The gas cabinet's vent leaves through the left wall, and this part is what the customer connects to. The site's fitter welds a 3/8 inch scrubber line (9.53 mm outside, 7.7 mm bore) to it with an orbital head, so he needs bare, straight tube outside.

Measure from the wall's outer face. Inside, the cabinet's own vent line, 9.53 x 0.9 mm, ends 170 mm from that face, square to the wall and on the same axis. It is already in place when this part goes in, and it can't be moved. A gland in the wall grips anything from 5 to 10 mm in diameter; its thread ends 6 mm outside. Nothing may stand out more than 70 mm.

Expect nitrogen with traces of silane or ammonia, and 10 bar if the scrubber's line is blocked. Permitted helium leakage is 1 × 10⁻⁹ mbar·L/s per joint. Yearly need: 300.

A straight, plain tube is enough, and it has to be a separate piece. The inner vent line is already fixed when the wall must be passed, so the stub slides in from outside through the gland and is then welded to that line.

It is sawn from electropolished seamless 316L tube, 9.53 x 0.9 mm. Its 7.7 mm bore matches the lines at both ends, so each butt weld joins equal walls without a step.

The length is 200 mm: 170 mm to the inner joint and 30 mm outside the wall. Beyond the gland's thread that leaves 24 mm of bare tube for the orbital head. It has no flare, bead or thread, since any of these would stop it in the gland or get in the head's way.

Pressure doesn't set the wall. At 10 bar the hoop stress is 1 × 3.9 / 0.9 = 4.3 N/mm².

The model, in CadQuery:

```python
"""Vent stub. 3/8 inch tube stub. It stands out of the left wall far enough for the orbital head that welds on the line to the scrubber.

z runs inward from the stub's outer end: the wall's outer face is at z = 30, the inner joint at z = 200.
The two X values are measured from the cabinet's middle, where the wall's outer face is at -280.
"""

import cadquery as cq

WIDTH = 560
TUBE_D = 9.53
TUBE_WALL = 0.9
VENT_JOINT_X = -110
VENT_END_X = -WIDTH / 2 - 30
outside = TUBE_D
bore = TUBE_D - 2 * TUBE_WALL
height = VENT_JOINT_X - VENT_END_X

result = (
    cq.Workplane("XY")
    .circle(outside / 2)
    .circle(bore / 2)
    .extrude(height)
)
```
